- This is the removable back of a reception robot's round base. Behind it sits the battery, which comes out backward; on it sit the charging contacts.
- Positions are from the base's vertical axis and the floor; 90° points straight back.
- Flush with a base of 510 diameter. A ring above starts at 255.5; a matching front cover meets it at 0° and 180°.
- Two steel stays stand inside at 30° and 150°. Their flat outer faces are 250.6 from the axis, with M4 threads at heights 110 and 225.
- Two charging contacts at 84° and 96°, 125 high: buttons of 24 diameter on a shoulder of 10 with two flats 8 apart. The shoulder is 4.15 long, and a 15 mm washer is clamped against its end. The clamping force must not pass through the hatch.
- An infrared receiver for a 22 hole at 90°, 160 high.
- It takes kicks, trolley knocks and the dock's pressure on the contacts. 200 a year.

To come off straight backward, the hatch may not wrap past half the circle. It covers 180° less a quarter of a millimetre at each end, which also makes its half of the 0.5 mm side seams. It runs from 72 to 255 high.

It is ABS sheet, cut flat with all its holes and bent hot round a form. A half cylinder needs no mould.

The contacts set the wall. In plain 4 mm sheet, their 4.15 shoulder would stand 0.15 proud inside. The curved wall comes 0.11 nearer at the flat washer's rim, which would leave a nominal 0.04 there. That is too little: 4 mm sheet can be 0.2 thicker, and the washer would then press on the plastic. So the inner face has a round pocket of 17 diameter at each contact hole, milled while the sheet is flat, that leaves 3.8 of wall. Then 4.15 - 3.8 - 0.11 = 0.24 stays free at the washer's rim, and the nuts clamp metal on metal. The contact holes are 10.3 with flats 8.3 apart, at top and bottom, so a contact can't turn while its nut is tightened.

Four 5.5 mm holes take the M4 screws into the stays. The 0.75 of play on each side absorbs the error of hot bending.

The model, in FreeCAD:

```python
"""Rear hatch. With the dock's contacts and receiver. It draws off backward, for the battery"""

import math
import FreeCAD as App
import Part
from FreeCAD import Vector

DRUM_D = 510
DRUM_WALL = 4
DRUM_Z0 = 72
SLOT_Z0 = 255
CONTACT_ANGLES = (96, 84)
CONTACT_Z = 125
RECEIVER_Z = 160
CONTACT_KEY = 10, 8  # the contact's shoulder: diameter, and across its flats
POCKET_D, POCKET_WALL = 17, 3.8  # inside, at each contact hole: the washer stays clear of the plastic
SONAR_D = 22
SEAM = 0.5
SHELL_HOLE = 5.5
STAY_ANGLES = (30, 150)
HATCH_ZS = (110, 225)

X, Z = Vector(1, 0, 0), Vector(0, 0, 1)

HATCH_ARC = 180 - math.degrees(2 * SEAM / DRUM_D)
REAR_HATCH = (90, HATCH_ARC, DRUM_Z0, SLOT_Z0), [
    *[(a, z, SHELL_HOLE) for a in STAY_ANGLES for z in HATCH_ZS], *[(a, CONTACT_Z, *[size + 0.3 for size in CONTACT_KEY]) for a in CONTACT_ANGLES], (90, RECEIVER_Z, SONAR_D)]


def on_drum(angle, z):
    """A place on the drum's skin, with its x axis facing outward."""
    turn = App.Placement(Vector(), App.Rotation(Z, angle))
    return turn * App.Placement(Vector(DRUM_D / 2, 0, z), App.Rotation())


def port(d, flats=None):
    """A round hole, or one with a flat at top and bottom."""
    r = d / 2
    if not flats:
        return Part.Face(Part.Wire(Part.Circle(Vector(), X, r).toShape()))
    h = flats / 2
    w = math.sqrt(r**2 - h**2)
    a, b, c, e = Vector(0, -w, -h), Vector(0, w, -h), Vector(0, w, h), Vector(0, -w, h)
    return Part.Face(Part.Wire([
        Part.LineSegment(a, b).toShape(),
        Part.Arc(b, Vector(0, r, 0), c).toShape(),
        Part.LineSegment(c, e).toShape(),
        Part.Arc(e, Vector(0, -r, 0), a).toShape(),
    ]))


def drum_wall(stretch, ports):
    middle, arc, z0, z1 = stretch
    outer = DRUM_D / 2
    inner = outer - DRUM_WALL
    profile = Part.Face(Part.makePolygon([
        Vector(inner, 0, z0), Vector(inner, 0, z1), Vector(outer, 0, z1), Vector(outer, 0, z0), Vector(inner, 0, z0)]))
    wall = profile.revolve(Vector(), Z, arc).rotated(Vector(), Z, middle - arc / 2)
    for angle, z, *size in ports:
        hole = port(*size).translated(X * (-2 * DRUM_WALL)).extrude(X * (4 * DRUM_WALL))
        wall = wall.cut(hole.transformed(on_drum(angle, z).toMatrix()))
    return wall


def contact_pockets():
    """Milled while the sheet is flat, so that their floors are bent with it."""
    floor = Part.makeCylinder(DRUM_D / 2 - POCKET_WALL, 2 * POCKET_D, Vector(0, 0, CONTACT_Z - POCKET_D))
    pockets = []
    for angle in CONTACT_ANGLES:
        pocket = Part.makeCylinder(POCKET_D / 2, 4 * DRUM_WALL, Vector(-4 * DRUM_WALL, 0, 0), X)
        pockets.append(pocket.transformed(on_drum(angle, CONTACT_Z).toMatrix()).common(floor))
    return pockets


hatch = drum_wall(*REAR_HATCH)
for pocket in contact_pockets():
    hatch = hatch.cut(pocket)

result = hatch
Part.show(result)
```
